Between a gantry robot's tow arm and the energy chain it pulls there is a gap, which this part fills and bridges.
- The arm's underside is flat. The chain's end bracket lies parallel to it, 100 mm lower.
- Both have the same four holes for M6: 30 mm apart along the travel, 240 mm apart across it. The arm is 4 mm thick and the bracket 8 mm.
- The arm is screwed on from above and the bracket from below. The gap between them is open all round, about 3.4 m above the floor.
- The bracket measures 80 mm along the travel and 300 mm across.
- The chain pulls with up to 300 N either way along the travel, 130 mm below the arm.
- Dusty and sometimes wet; six a year.

A length of rectangular tube already has the two parallel faces I need, 100 mm apart. So the part is 60 x 100 tube with a 6 mm wall, sawn to 270 mm and stood on its narrow side. A solid block would weigh about 13 kg for no gain.

Nuts could be held through the tube's open ends, 15 mm from the holes, but at that height they are easily dropped into the chain, so the walls carry the threads. That is why the wall is 6 mm: it gives M6 a full diameter of thread. The four holes are drilled 5 mm straight through both walls with a long drill, so top and bottom patterns match without a second set-up. Then each wall is tapped from its own side, since a common M6 tap is at most 80 mm long and doesn't reach the far one.

The pull tips the block over the short 30 mm pitch of its screws. 300 N x 130 mm over 30 mm is 1.3 kN on two screws, or 650 N each, which is little for M6. The block is tumbled and painted.

CAD program (FreeCAD, mm):

```python
"""Tow block. X runs across the travel; z = 0 is the face on the chain's bracket, and the arm lies on z = 100."""

import FreeCAD as App
import Part
from FreeCAD import Vector

TOW_BLOCK = (60, 100, 6, 9)  # w, h, wall, r
TOW_BLOCK_L = 270
TROUGH_BOLTS = (30, 240)


def slab(length, w, h, r, z0):
    """Bar along X with its four long edges rounded."""
    bar = Part.makeBox(length, w, h, Vector(-length / 2, -w / 2, z0))
    return bar.makeFillet(r, [e for e in bar.Edges if e.BoundBox.XLength > length / 2])


def lying(section, length):
    """Tube along X, about its middle, on z = 0."""
    w, h, wall, r = section
    outer = slab(length, w, h, r, 0)
    inner = slab(length, w - 2 * wall, h - 2 * wall, r - wall, wall)
    return outer.cut(inner)


def holes(d, z0, z1, points):
    return [Part.makeCylinder(d / 2, z1 - z0, Vector(x, y, z0)) for x, y in points]


def make_tow_block():
    h = TOW_BLOCK[1]
    dy, dx = TROUGH_BOLTS
    points = [(x, y) for x in (-dx / 2, dx / 2) for y in (-dy / 2, dy / 2)]
    return lying(TOW_BLOCK, TOW_BLOCK_L).cut(holes(6, 0, h, points))


result = make_tow_block()
Part.show(result)
```
